On top of a trim router rides a round circuit board with its cover. The router is the user's own and may not be drilled or glued, and it must come free by hand when replaced. This part carries the board. Datum: router axis, heights from the router's top.

- Eight air slots, from R20.1 to R22.2, at ±20, ±58, ±122 and ±160 degrees. Each is 4.3 mm along the circle and 2.1 mm across it. The wall is 6.8 mm thick, with space behind it.
- Two screw wells, 7.5 mm wide and 16 mm deep, at (±25.5, 25.5).
- The board's underside lies at height 13. Its M3 bolts stand at R38, at 57, 147 and 250 degrees.
- Cooling air must still reach the router's top. Besides the slots, it enters by eight curved vents at R15 to 17 and by vents in the router's sides.
- The board must face one way only.
- Load: about 0.3 kg and the tug of cables, with vibration.
- One a machine, 3,000 a year.

The air slots are the only hold on offer, so the base snaps into them. Eight legs end in prongs 4 mm wide and 1.4 mm thick with a 0.5 mm barb. Entering the slot strains a prong by about 1.5 × 1.4 × 0.5/6.8² = 2.3 per cent. Unfilled PC stands that; a glass-filled grade would not. The barbs slope back at 45 degrees, so a firm pull frees the base.

The legs stop the eight slots, but stand clear of the curved vents. They lift a 3 mm plate 6 mm off the router, which leaves the air a way in to these. The plate is a star of arms, not a full disc.

The slots look the same after half a turn. An extra leg, 5.5 mm thick and 8 mm deep, therefore enters one screw well. Turned round, it meets no well and the base will not seat.

Three bosses rise to height 13 under the board's bolts. Locknuts are pushed in from below and held by a tight seat. Moulding forms prongs and barbs without slides, because cores reach through the legs' floors.

The part in FreeCAD (millimetres):

```python
"""Board base. z = 0 lies on the router's top."""

import math
import FreeCAD as App
import Part
from FreeCAD import Vector

DRAFT, FINE_DRAFT, SHUT_OFF = 1.0, 0.6, 3.2  # the last where steel shuts on steel
BOLT_HOLE = 3.4
NUT_H = 2.4
NUT_TRAP_AF = 5.8
NUT_GRIP_AF, NUT_RAMP = 5.42, 1  # a deep trap narrows to this over its floor, so that a nut pushed home stays there
BOSS_D = 9.5
ROUTER_TOP = 216
HEAD_WELL = (25.5, 25.5)
BOARD_Z = 229
BOARD_BOLT_R = 38
BOARD_BOLT_ANGLES = (57, 147, 250)
LEG_R, LEG_D, LEG_ANGLES, BASE_PLATE_Z, BASE_T = 21.5, 9, (20, 58, 122, 160), 6, 3
PRONG_W, PRONG_T, PRONG_L, PRONG_BARB, BARB_BACK = 4, 1.4, 6.8, 0.5, 45  # they snap into the router's air slots, and pull out again by hand
KEY_D, KEY_L = 5.5, 8  # a leg that enters a screw well of the router, so that the base goes on one way only
WELL_FLOOR = 2.5


def polar(r, angle, about=(0, 0)):
    return about[0] + r * math.cos(math.radians(angle)), about[1] + r * math.sin(math.radians(angle))


def lean(height, draft=DRAFT):
    """How far a drafted wall moves in over its height."""
    return abs(height) * math.tan(math.radians(draft))


BOARD_BOLTS = [polar(BOARD_BOLT_R, a) for a in BOARD_BOLT_ANGLES]
LEGS = [(*polar(LEG_R, side * a), side * a) for a in LEG_ANGLES for side in (1, -1)]


def placed(shape, spots):
    """Copies of the shape at spots (x, y) or (x, y, angle)."""
    copies = []
    for spot in spots:
        turn = App.Rotation(Vector(0, 0, 1), spot[2] if len(spot) > 2 else 0)
        copies.append(shape.transformed(App.Placement(Vector(spot[0], spot[1], 0), turn).toMatrix()))
    return copies


def frustum(start, end):
    """The solid between two polygons with as many corners."""
    faces = [Part.Face(Part.makePolygon(ring + ring[:1])) for ring in (start, end)]
    for i in range(len(start)):
        a, b, c, d = start[i - 1], start[i], end[i], end[i - 1]
        faces.append(Part.Face(Part.makePolygon([a, b, c, d, a])))
    return Part.makeSolid(Part.makeShell(faces))


def discs(d, z0, z1, draft, spots):
    """Drafted round solids, d wide at z0."""
    cone = Part.makeCone(d / 2, d / 2 - lean(z1 - z0, draft), abs(z1 - z0), Vector(0, 0, z0), Vector(0, 0, z1 - z0))
    return placed(cone, spots)


def hexagon(across_flats, z):
    return [Vector(*polar(across_flats / math.sqrt(3), 60 * i), z) for i in range(6)]


def oblong(x0, x1, y0, y1, z0, z1, draft):
    """A drafted block, with the given sides at z0."""
    rings = []
    for z in (z0, z1):
        d = lean(z - z0, draft)
        rings.append([Vector(x0 + d, y0 + d, z), Vector(x1 - d, y0 + d, z), Vector(x1 - d, y1 - d, z), Vector(x0 + d, y1 - d, z)])
    return frustum(*rings)


def egg(a, radius_a, b, radius_b):
    """Two circles and the tangents between them, as thick as the plate."""
    toward = math.degrees(math.atan2(b[1] - a[1], b[0] - a[0]))
    spread = math.degrees(math.acos((radius_a - radius_b) / math.dist(a, b)))
    on_a, on_b = ([Vector(*polar(r, toward + turn, at), BASE_PLATE_Z) for turn in (spread, far, -spread)]
                  for at, r, far in ((a, radius_a, 180), (b, radius_b, 0)))
    outline = [Part.Arc(*on_a), Part.LineSegment(on_a[2], on_b[2]), Part.Arc(*on_b[::-1]), Part.LineSegment(on_b[0], on_a[0])]
    return Part.Face(Part.Wire([curve.toShape() for curve in outline])).extrude(Vector(0, 0, BASE_T))


def holes(spots, d, z0, z1):
    return placed(Part.makeCylinder(d / 2, z1 - z0, Vector(0, 0, z0)), spots)


def gripping_traps(spots, mouth, floor):
    """Traps that lead a nut down a ramp into a tight seat."""
    way = math.copysign(1, mouth - floor)
    levels = [(mouth, NUT_TRAP_AF + 2 * lean(mouth - floor, FINE_DRAFT)), (floor + way * (NUT_H + NUT_RAMP), NUT_TRAP_AF),
              (floor + way * NUT_H, NUT_GRIP_AF + 2 * lean(NUT_H, FINE_DRAFT)), (floor, NUT_GRIP_AF)]
    traps = []
    for (z0, wide), (z1, narrow) in zip(levels, levels[1:]):
        traps += placed(frustum(hexagon(wide, z0), hexagon(narrow, z1)), spots)
    return traps


BASE_H = BOARD_Z - ROUTER_TOP


def prong_window():
    """The core that reaches through a leg's floor and forms the prong's barb, on +x."""
    spread, half = lean(PRONG_L + 2, SHUT_OFF), PRONG_W / 2 + 0.2
    core = oblong(PRONG_T / 2 - spread, PRONG_T / 2 + 1 + spread, -half, half, 2, -PRONG_L - 2, SHUT_OFF)
    above_barb = Part.makeBox(40, 40, 40, Vector(-20, -20, 0))
    above_barb.rotate(Vector(0, 0, 0), Vector(0, 1, 0), BARB_BACK)
    above_barb.translate(Vector(PRONG_T / 2, 0, -PRONG_L))
    return core.common(above_barb)


plate_top = BASE_PLATE_Z + BASE_T
plate = Part.makeCylinder(LEG_R - LEG_D / 2, BASE_T, Vector(0, 0, BASE_PLATE_Z))
arms = [egg(polar(LEG_R / 2, angle), LEG_D / 2 + 2, (x, y), LEG_D / 2 + 0.6) for x, y, angle in LEGS]
for angle, spot in zip(BOARD_BOLT_ANGLES, BOARD_BOLTS):
    arms.append(egg(polar(LEG_R / 2, angle), LEG_D - 1, spot, BOSS_D / 2 + 0.3))
arms.append(egg(LEGS[2][:2], LEG_D / 2, HEAD_WELL, KEY_D / 2 + 0.6))
plate = plate.multiFuse(arms).removeSplitter()

root = PRONG_T / 2 + lean(PRONG_L, SHUT_OFF)
prong_end = -PRONG_L - 0.8
slim = lean(prong_end, SHUT_OFF)
prong = oblong(-root, root + PRONG_BARB, -PRONG_W / 2, PRONG_W / 2, 0, prong_end, SHUT_OFF)
tip = oblong(-root + slim, root + PRONG_BARB - slim, -PRONG_W / 2 + slim, PRONG_W / 2 - slim, prong_end, prong_end - 2, 16)
prong = prong.fuse(tip)

base = plate.multiFuse(
    discs(LEG_D, BASE_PLATE_Z, 0, DRAFT, LEGS)
    + placed(prong, LEGS)
    + discs(KEY_D, BASE_PLATE_Z, -KEY_L, DRAFT, [HEAD_WELL])
    + discs(BOSS_D, plate_top, BASE_H, DRAFT, BOARD_BOLTS)
).removeSplitter()

for cutters in (
    discs(LEG_D - 2.4, plate_top, 2, DRAFT, LEGS),
    placed(prong_window(), LEGS),
    discs(KEY_D - 2.6, plate_top, -KEY_L / 2, FINE_DRAFT, [HEAD_WELL]),
    gripping_traps(BOARD_BOLTS, BASE_PLATE_Z, BASE_H - WELL_FLOOR),
    holes(BOARD_BOLTS, BOLT_HOLE, BASE_PLATE_Z, BASE_H),
    holes([(x, y) for x, ys in ((-5, (8,)), (0, (6, 9.5, 13)), (5, (7, 10.5))) for y in ys], 2.2, BASE_PLATE_Z, plate_top),
):
    base = base.cut(cutters)

result = base.removeSplitter()
Part.show(result)
```
